A stainless tube, 60 mm outside and 54 mm inside, has to stand upright on an 8 mm steel plate as the column of an indoor TV stand, and this part joins the two. The plate has four 9 mm holes on a 32 mm circle under the tube, for M8 x 20 screws put in from below over 2 mm washers. A thin cover is later lowered over the tube; its hole is 60.6 mm, and its top ends up 1.8 mm above the plate, so the joint may be no wider than the tube. With the proof load, the joint takes 368 N down and a moment of 44 N m from any side. The yearly number is 3,000.

I make it a shouldered plug in stainless 304, the same as the tube, so that the two can be welded and brushed as one.

The flange is 60 mm across and 3 mm high. The tube's end stands on it, and the seam comes 1.2 mm above the cover. The spigot is 53.6 mm, with 0.4 mm of play and a 1 mm lead-in. The whole plug is 12 mm high, so the screws get 10 mm of thread.

The preload runs through solid metal, not through the weld. A 60 mm disc keeps full contact up to preload times 7.5 mm, so 44 N m asks for 5.9 kN, about 1.5 kN a screw, which is light for M8. The threads end 6.8 mm inside the spigot's edge, away from the heat of the seam.

It is turned from 60 mm bar, then drilled and tapped in a jig.

The model, in CadQuery:

```python
"""Foot insert."""

import cadquery as cq

COLUMN_D = 60
COLUMN_WALL = 3
COLUMN_BORE = COLUMN_D - 2 * COLUMN_WALL
INSERT_D = COLUMN_BORE - 0.4
INSERT_T, INSERT_FLANGE_T = 12, 3
INSERT_LEAD, INSERT_EDGE = 1, 0.3
FOOT_CIRCLE = 32
FOOT_COUNT = 4
FOOT_START = 45
SCREW_THREAD = 8

insert = (
    cq.Workplane("XY")
    .circle(COLUMN_D / 2)
    .extrude(INSERT_FLANGE_T)
    .faces(">Z")
    .workplane()
    .circle(INSERT_D / 2)
    .extrude(INSERT_T - INSERT_FLANGE_T)
)
insert = insert.faces("<Z").edges().chamfer(INSERT_EDGE)
insert = insert.faces(">Z").edges().chamfer(INSERT_LEAD)
insert = (
    insert.faces(">Z")
    .workplane()
    .polarArray(FOOT_CIRCLE / 2, FOOT_START, 360, FOOT_COUNT)
    .hole(SCREW_THREAD)  # M8 for the foot screws
)

result = insert
```
